- Right half of a forestry carrier's gearbox, holding oil; 100 a year, cheap tooling only.
- Datum: output axis at the joint. Positions are forward/up, in mm.
- Bearings start 47 from the joint: output 0/0, 55 × 13; lay 82.2/29.9, 47 × 14; input 151.9/78.7, 40 × 12; brake shaft 166.7/39.4, 35 × 10.
- Output and brake shaft pass out through seals 42 × 7 and 30 × 7; a 12 mm shift rod passes at 195.3/109.1, through a seal 19 × 5.
- The left half carries 8 mm dowels at -105/43 and 207/-40, and six M8 threads.
- Faces with M10 screws, 28 from the joint: chassis 120 behind (heights 74, -47); engine 143 above (-45, 110 forward); steering 225 ahead (heights 43, -17).
- A brake caliper bolts on at 85/93 and 110/112, 70 from the joint.
- Three M12 × 1.5 threads take the breather at -40/78, the drain plug at -25/-60 and the level plug at -68/6.
- An 80 mm clutch dog turns 71 from the joint.
- The output bearing takes 8 kN.

Four bearings, three mounting faces and an oil room in one stiff piece call for a casting. At 100 a year a sand pattern is affordable, so it is grey iron with 2° of draft.

The side wall is 8 mm. Bosses stand out to 70 mm, deep enough for bearing plus seal, and stop 1 mm short of the dog. A sand-cast face can lie more than 1 mm off: left as cast, the output boss could rub the dog, and the caliper would have no flat seat. So the pattern carries all bosses out to 73 mm, and they are milled back to 70. Every bearing's bore steps down from the joint, so all are cut from one side and stay parallel.

The rear dowel has a round hole. The front one has a slot 8 wide and 10 long that points at the rear dowel: the distance between the dowels varies from half to half, and two round holes would often not close. The slot still stops rotation.

The six screws pass through 9 mm holes with 15 mm spot faces. The rear, top and front faces are milled and tapped M10.

The model, in FreeCAD:

```python
"""Right case: x forward, y up and z out from the joint, with the output axis as origin.

The places below count from the carrier's deck, where that axis lies at OUTPUT.
"""

import math
import FreeCAD as App
import Part
from FreeCAD import Vector

SIDES = (-1, 1)  # right, left
PITCHES = {5: 0.8, 6: 1, 8: 1.25, 10: 1.5, 12: 1.75, 16: 2}
CLEAR = {5: 5.5, 6: 6.6, 8: 9, 10: 11, 12: 13.5, 16: 17.5}
TIGHT = 0.04
FLANGE_SCREWS_W = (-104, -225)
CASE_SCREW_Y = 28
AXLE_W = -178
DRIVE_U = 1165
FINAL_MODULE = 2.5
FINAL_TEETH = (13, 57)
LAY_ANGLE = 20
FIRST_MODULE = 2
FIRST_TEETH = (18, 67)
REVERSE_TEETH = 24
INPUT_ANGLE = 35
CASE_REAR, CASE_FRONT, CASE_TOP, CASE_BOTTOM, CASE_INSIDE, CASE_HALF, CASE_BOSS, CASE_DRAFT, CASE_STOCK = 1045, 1390, -35, -263, 47, 55, 70, 2, 3.5
BOSS_STOCK = 3  # milled off, so that the output boss clears the dog and the caliper sits flat
CASE_BOLTS = ((1062, -165), (1160, -52), (1318, -51), (1374, -168), (1275, -241), (1098, -243))
CASE_DOWELS, DOWEL_D, DOWEL_DEPTH, DOWEL_SLOT = ((1060, -135), (1372, -218)), 8, 12, 10  # both are pressed into the left half; the right half takes the front one in a slot this long
TOP_SCREWS_U, NOSE_SCREWS_W, OIL_PLUGS, BOSS_SCREWS = (1120, 1275), (-135, -195), ((1125, -100), (1140, -238), (1097, -172)), ((1250, -85), (1275, -66))  # plugs: filler, drain, level
OUTPUT_BEARING, LAY_BEARING, INPUT_BEARING, REVERSE_BEARING = (30, 55, 13, 39), (20, 47, 14, 28.6), (17, 40, 12, 24.4), (17, 35, 10, 22.8)  # NJ1006, NJ204, 6203, 6003
OUTPUT_SEAL, SHAFT_SEAL, ROD_SEAL = (30, 42, 7), (17, 30, 7), (12, 19, 5)
SHIFT_REACH = 53
SHIFT_ROD = 12


def polar(r, angle, centre=(0, 0)):
    return (centre[0] + r * math.cos(math.radians(angle)), centre[1] + r * math.sin(math.radians(angle)))


def heading(p, q):
    return math.degrees(math.atan2(q[1] - p[1], q[0] - p[0]))


def less(p, q):
    return tuple(a - b for a, b in zip(p, q))


OUTPUT = (DRIVE_U, AXLE_W)
LAY = polar(FINAL_MODULE * sum(FINAL_TEETH) / 2, LAY_ANGLE, OUTPUT)
FIRST_CENTRES = FIRST_MODULE * sum(FIRST_TEETH) / 2
INPUT = polar(FIRST_CENTRES, INPUT_ANGLE, LAY)
REVERSE_ANGLE = INPUT_ANGLE - 2 * math.degrees(math.asin(FIRST_MODULE * (FIRST_TEETH[0] + REVERSE_TEETH) / 4 / FIRST_CENTRES))
REVERSE, SHIFT = polar(FIRST_CENTRES, REVERSE_ANGLE, LAY), polar(SHIFT_REACH, INPUT_ANGLE, INPUT)
W = Vector(0, 0, 1)
FAR = 1500


def corner(before, at, after, r, inset):
    """Start, middle and end of the arc of radius r in a corner, once the sides have moved in by the inset."""
    a, b = (before - at).normalize(), (after - at).normalize()
    half = a.getAngle(b) / 2
    leg = r / math.tan(half)
    middle = (a + b).normalize()
    centre = at + middle * (r / math.sin(half))
    convex = b.cross(a).z > 0
    scale = (r - inset if convex else r + inset) / r
    return [centre + (p - centre) * scale for p in (at + a * leg, at + middle * (r / math.sin(half) - r), at + b * leg)]


def outline(corners, z, inset=0):
    """A polygon, taken anticlockwise; the third number of a corner rounds it."""
    points = [Vector(x, y, z) for x, y, r in corners]
    count = len(points)
    turns = [corner(points[k - 1], points[k], points[(k + 1) % count], corners[k][2], inset) for k in range(count)]
    edges = []
    for k, (start, mid, end) in enumerate(turns):
        edges.append(Part.Arc(start, mid, end).toShape())
        edges.append(Part.LineSegment(end, turns[(k + 1) % count][0]).toShape())
    return Part.Wire(edges)


def slot(p, q, d):
    """The outline of a slot from p to q."""
    angle = heading(p, q)
    a, b, c = (Vector(*polar(d / 2, angle + turn, p), 0) for turn in (90, 180, 270))
    e, f, g = (Vector(*polar(d / 2, angle + turn, q), 0) for turn in (-90, 0, 90))
    return Part.Wire([Part.Arc(a, b, c).toShape(), Part.LineSegment(c, e).toShape(), Part.Arc(e, f, g).toShape(), Part.LineSegment(g, a).toShape()])


def bore(d, spot, start=-FAR, end=FAR):
    """A cylinder along z at a place on the deck."""
    return Part.makeCylinder(d / 2, end - start, Vector(*less(spot, OUTPUT), start))


def tapped(size, mouth, into, depth):
    """A blind thread, with its core hole three pitches deeper, ending in the drill's point."""
    core, deep = size - PITCHES[size], depth + 3 * PITCHES[size]
    return [
        Part.makeCylinder(core / 2, deep, mouth, into),
        Part.makeCone(core / 2, 0, 0.3 * core, mouth + into * deep, into),
        Part.makeCylinder(size / 2, depth, mouth, into),
    ]


CASE_BOSSES = ((OUTPUT, 42), (LAY, 35), (INPUT, 31), (REVERSE, 26), (SHIFT, 15), *((p, 13) for p in OIL_PLUGS), *((p, 12) for p in BOSS_SCREWS))
CASE_SHAFTS = {OUTPUT: OUTPUT_BEARING, LAY: LAY_BEARING, INPUT: INPUT_BEARING, REVERSE: REVERSE_BEARING}
CASE_ORIGIN = Vector(-OUTPUT[0], -OUTPUT[1], -2)


def drafted(corners, height, r):
    """A prism that narrows upward by the draft, with its top edge rounded."""
    prism = Part.makeLoft([outline(corners, 0), outline(corners, height, height * math.tan(math.radians(CASE_DRAFT)))], True, True)
    prism = prism.makeFillet(r, [e for e in prism.Edges if e.CenterOfMass.z > height - 0.001])
    return prism.translated(CASE_ORIGIN)


def case_room():
    room = ((1077, -222, 10), (1103, -226, 12), (1125, -254, 14), (1225, -254, 60), (1250, -250, 8), (1262, -226, 10), (1300, -226, 12), (1320, -238, 8), (1360, -230, 8), (1360, -118, 8),
            (1382, -108, 8), (1382, -43, 8), (1338, -43, 6), (1330, -66, 8), (1260, -66, 8), (1248, -44, 8), (1182, -44, 8), (1172, -66, 8), (1105, -66, 14), (1077, -98, 14))
    return drafted(room, CASE_INSIDE + 2, 3)


def case_casting():
    """The right half as cast, open toward -z, with stock on the joint, the rear, the top, the front and the bosses."""
    rear, front, top = CASE_REAR - CASE_STOCK, CASE_FRONT + CASE_STOCK, CASE_TOP + CASE_STOCK
    outside = ((rear, -250, 10), (1100, CASE_BOTTOM, 60), (1230, CASE_BOTTOM, 150), (front, -238, 14), (front, top, 14), (1090, top, 20), (rear, -85, 20))
    casting = drafted(outside, CASE_HALF + 2, 4)
    # the input and reverse bosses merge; seams turned toward that spot leave each flank in one piece
    merge = ((INPUT[0] + REVERSE[0]) / 2, (INPUT[1] + REVERSE[1]) / 2)
    for centre, r in CASE_BOSSES:
        at = Vector(*less(centre, OUTPUT), CASE_HALF - 1)
        boss = Part.makeCone(r + 1, r, CASE_BOSS + BOSS_STOCK - CASE_HALF + 1, at)
        boss.rotate(at, W, heading(centre, merge))
        casting = casting.fuse(boss).removeSplitter()
    flanks = [f for f in casting.Faces if isinstance(f.Surface, Part.Cone) and f.CenterOfMass.z > CASE_HALF]
    casting = casting.makeFillet(2.5, [e for f in flanks for e in f.Edges if isinstance(e.Curve, Part.Circle) and abs(e.CenterOfMass.z - CASE_HALF) < 0.001])
    return casting.cut(case_room())


def case_bores(spot, through):
    """Steps (diameter, depth from the joint) of the bore at a shaft; through: the shaft that leaves this half beside the output."""
    bearing, seal = CASE_SHAFTS[spot], {OUTPUT: OUTPUT_SEAL, through: SHAFT_SEAL}.get(spot)
    seat = CASE_INSIDE + bearing[2]
    return [(bearing[1] - TIGHT / 2 * (spot == OUTPUT), seat), *([(seal[1], seat + seal[2]), (seal[0] + 4, CASE_BOSS)] if seal else [(bearing[3] + 6, seat + 1)])]


CASE_THREADS = [*(((CASE_REAR, w), (1, 0)) for w in FLANGE_SCREWS_W), *(((u, CASE_TOP), (0, -1)) for u in TOP_SCREWS_U), *(((CASE_FRONT, w), (-1, 0)) for w in NOSE_SCREWS_W)]


def dowel_slot():
    """It points at the rear dowel, so the front one only keeps the right half from turning."""
    ends = [polar(k * (DOWEL_SLOT - DOWEL_D) / 2, heading(*CASE_DOWELS), less(CASE_DOWELS[1], OUTPUT)) for k in SIDES]
    return Part.Face(slot(*ends, DOWEL_D)).extrude(W * DOWEL_DEPTH)


def case_half(through, front_seat):
    milled = Part.makeBox(CASE_FRONT - CASE_REAR, CASE_TOP - AXLE_W + FAR, CASE_BOSS, Vector(CASE_REAR - DRIVE_U, -FAR, 0))
    half = case_casting().common(milled)
    cuts = [bore(d, spot, 0, depth) for spot in CASE_SHAFTS for d, depth in case_bores(spot, through)]
    cuts += [bore(DOWEL_D, CASE_DOWELS[0], 0, DOWEL_DEPTH), front_seat]
    cuts.append(bore(SHIFT_ROD, SHIFT))
    cuts.append(bore(ROD_SEAL[1], SHIFT, CASE_BOSS - ROD_SEAL[2]))
    cuts += [bore(12, p) for p in OIL_PLUGS]
    for p in BOSS_SCREWS:
        cuts += tapped(8, Vector(*less(p, OUTPUT), CASE_BOSS), Vector(0, 0, -1), 14)
    for mouth, into in CASE_THREADS:
        cuts += tapped(10, Vector(*less(mouth, OUTPUT), CASE_SCREW_Y), Vector(*into, 0), 20)
    for tool in cuts:
        half = half.cut(tool)
    return half


part = case_half(REVERSE, dowel_slot())
for p in CASE_BOLTS:
    part = part.cut(bore(CLEAR[8], p))
    part = part.cut(bore(15, p, CASE_HALF - 2))

result = part.removeSplitter()
Part.show(result)
```
